Both wheels of a small indoor robot turn freely on one fixed axle. We need 3,000 a year. Measure everything from its middle.

A plastic seat for 3 mm bar runs out to ±36.6 mm; a board above it ends at ±33.6 mm. In the seat is a key 39.8 mm long, centred, whose top lies 0.94 mm below the axle's centre line. The axle must not turn when a wheel nut is tightened, nor slide endways.

Each wheel has a 3.1 mm bore from 36.8 to 42.3 mm and a 3.2 mm bore from 54.1 to 56.3 mm. Its load is 1.4 N upward at 49.8 mm. An M2.5 × 0.45 nut, 4 mm long, must lock with its inner end at 56.7 mm, so that it never pinches the wheel.

The robot may be 140 mm wide at most. Hands will touch the ends.

Seat and bores call for 3 mm, so cold-drawn C45 bar is used at its own diameter and only the ends are turned. Bending is small: the axle bears up against the board's edge, so 1.4 N × 16.2 mm = 22.7 N mm, or 8.6 MPa.

At ±56.7 mm the bar steps down to M2.5. That shoulder is what the nut locks against, which fixes the wheel's end play whatever the tightening torque. A relief 1 mm wide and 1.9 mm in diameter lets the thread run out before the shoulder, so the nut can seat.

A milled flat, 40 mm long and 0.6 mm deep, lies on the key with 0.04 mm beneath it. Its closed ends stop the axle sliding. Nickel plating keeps bare steel from rusting under fingers. The axle is 126 mm long and stands 2.3 mm proud of each nut.

The model, in CadQuery:

```python
"""Axle. Origin in the middle; both ends are threaded M2.5, and the flat looks to -y."""

import cadquery as cq

GEAR_W = 1.5
GEAR_GAP = 1  # on each side, between the wheel's gear and the large gear next inboard
END_PLAY = 0.4
HUB_L = 19.8
NECK_L = 1.6
AXLE_D = 3
AXLE_L = 126
AXLE_THREAD = 2.5
RELIEF_D = 1.9
RELIEF_W = 1
AXLE_CHAMFER = 0.35
FLAT_L = 40  # a flat underneath lies on the cradle's key, against turning and sliding
FLAT_DEPTH = 0.6
WASHER_T = 0.5
BOARD_HALF = 33.6
WASHER_X = BOARD_HALF + 0.1
COMPOUND_X = WASHER_X + WASHER_T + 0.1
WHEEL_GEAR_X = COMPOUND_X + GEAR_W + GEAR_GAP
HUB_X = WHEEL_GEAR_X + GEAR_W
SHOULDER_X = HUB_X + HUB_L + END_PLAY / 2 - NECK_L

end, r = AXLE_L / 2, AXLE_THREAD / 2
half = [(AXLE_D / 2, SHOULDER_X), (RELIEF_D / 2, SHOULDER_X), (RELIEF_D / 2, SHOULDER_X + RELIEF_W), (r, SHOULDER_X + RELIEF_W),
        (r, end - AXLE_CHAMFER), (r - AXLE_CHAMFER, end), (0, end)]
axle = (
    cq.Workplane("XZ")
    .polyline([(x, -z) for x, z in reversed(half)] + half)
    .close()
    .revolve(360, (0, 0, 0), (0, 1, 0))
    .cut(cq.Workplane("XY").box(AXLE_D, AXLE_D, FLAT_L).translate((0, FLAT_DEPTH - AXLE_D, 0)))
)

result = axle
```
